- Two equal strips, side by side on a rail's inner face, widen the ledge under the edge of carrier tape. Either can sink up to 12 mm, staying level, to carry pocket floors.
- Datum: left guide's axis; x right, z up. Tape runs leftward.
- Guides at x 0, 146 and 292. Two are screws with 5.5 mm shoulders; their heads leave 3.1 mm for both strips. The right one is a clamping bolt with a 5.4 mm square neck, turned 45°.
- Ledge at z 27.3. From x 339.5 it slopes down 2.5 mm to its end at x 349.5.
- Rail recesses, 15 mm wide, run through each guide at 45°, 12 mm up-right and down-left.
- A sealing anvil begins at x −71.5.
- 12 mm shafts cross at z −4.5, at x −26, 28, 194 and 248. Those at 28 and 194 carry 21 mm stop rings, over which the strips lie at the narrowest tape.
- The strip is drawn up with a hook at its right end.
- Load: tape and fingertips. The parts are static-sensitive, so whatever they touch must be earthed. The rail is earthed, but its faces are anodised, which insulates.
- 400 a year.

Two strips must share 3.1 mm under the screw heads, so each is 1.5 mm thick. I cut them by laser from 304, which is conductive and needs no coating, and deburr them because tape slides along the top edge. That alone doesn't earth them: the rail's faces insulate, and the shoulder screws touch the strips only loosely. The rail's outer face must be left bare under the clamping bolt's nut, 10 mm across, so that the bolt earths both strips.

Three slots, 5.6 mm wide, guide the strip at 45°. Upright slots would let one end drop while the other stayed up. Sloping ones tie height to lengthwise travel, so the whole strip sinks level, 12 mm down and 12 mm to the left. The slots lie in 13 mm tabs below an 8 mm bar. The right-hand slot has square ends for the bolt's neck.

The travel sets the left end. The bar starts at x −58, so when sunk it reaches −70 and stops 1.5 mm short of the anvil. Its underside then passes 5.8 mm above the shafts and 1.3 mm above their stop rings.

At the right the top edge slopes down 2.5 mm over the last 10 mm, like the ledge, so that incoming tape rides up. A 3 mm hole there takes the hook.

The model, in OpenSCAD:

```openscad
// Ledge strip. Two lie side by side on the front rail; each sinks level along its slots, and one knurled nut clamps both.
// A strip that the pockets clear stays up and widens the ledge. One that they don't is set down by their depth, and carries their floors.
// Here y is up and z points to the rail. The brief's datum, the left guide's axis, lies at x -76, y 4.5.

$fn = 96;

RAIL_TOP = 218;
RAIL_END = 279.5;
LEDGE = RAIL_TOP - 0.7;
MOUTH_L = 6;
RAMP_L = 10;
RAMP_DROP = 2.5;
STRIP_T = 1.5;
STRIP_H = 8;
STRIP_LEFT = -134;
STRIP_FOOT = 190;
STRIP_TAB = 13;
STRIP_DROP = 12;
STRIP_SLOT = 5.6;
STRIP_GUIDES = [for (k = [0:2]) [-76 + 146 * k, STRIP_FOOT]];
STRIP_SCREWS = [STRIP_GUIDES[0], STRIP_GUIDES[1]];
STRIP_CLAMP = STRIP_GUIDES[2];
AXIS_Z = 185.5;  // height of the 12 mm shafts, which becomes y = 0

end = RAIL_END - MOUTH_L;
bottom = LEDGE - STRIP_H;
half = STRIP_SLOT / 2;
eps = 0.01;

function unit(v) = v / norm(v);

// Points of an arc of radius r that rounds the corner at spot, between its neighbours.
function rounded(before, spot, after, r, steps = 24) =
    let (
        a = unit(before - spot),
        b = unit(after - spot),
        h = acos(a * b) / 2,
        centre = spot + unit(a + b) * r / sin(h),
        first = spot + a * r / tan(h) - centre,
        start = atan2(first[1], first[0])
    )
    [for (i = [0:steps]) let (t = start + (180 - 2 * h) * i / steps) centre + r * [cos(t), sin(t)]];

// A convex face through corners [x, y] or [x, y, radius], counterclockwise.
module outline(corners) {
    n = len(corners);
    spots = [for (c = corners) [c[0], c[1]]];
    polygon([
        for (k = [0:n - 1])
            each len(corners[k]) == 2
                ? [spots[k]]
                : rounded(spots[(k + n - 1) % n], spots[k], spots[(k + 1) % n], corners[k][2])
    ]);
}

module rectangle(x0, x1, y0, y1, r) {
    offset(r = r) offset(delta = -r)
        translate([x0, y0]) square([x1 - x0, y1 - y0]);
}

// Through each guide, at 45 degrees, from low to high above it.
module strip_slots(guides, width, low, high) {
    for (guide = guides)
        translate(guide)
            hull()
                for (s = [low, high])
                    translate([s, s]) circle(d = width);
}

module strip() {
    translate([0, -AXIS_Z, 0])
        difference() {
            linear_extrude(STRIP_T) {
                outline([
                    [STRIP_LEFT, LEDGE, 1],
                    [STRIP_LEFT, bottom, 1],
                    [end, bottom, 1],
                    [end, LEDGE - RAMP_DROP],
                    [end - RAMP_L, LEDGE, 10]
                ]);
                strip_slots(STRIP_GUIDES, STRIP_TAB, 0, bottom - STRIP_FOOT + 1);
            }
            translate([0, 0, -eps])
                linear_extrude(STRIP_T + 2 * eps) {
                    strip_slots(STRIP_SCREWS, STRIP_SLOT, 0, STRIP_DROP);
                    translate(STRIP_CLAMP)
                        rotate(45)
                            rectangle(-half, norm([STRIP_DROP, STRIP_DROP]) + half, -half, half, 0.5);  // square ends for the bolt's neck
                    translate([end - RAMP_L, bottom + 3.5])
                        circle(d = 3);  // for the hook that draws it up
                }
        }
}

strip();
```
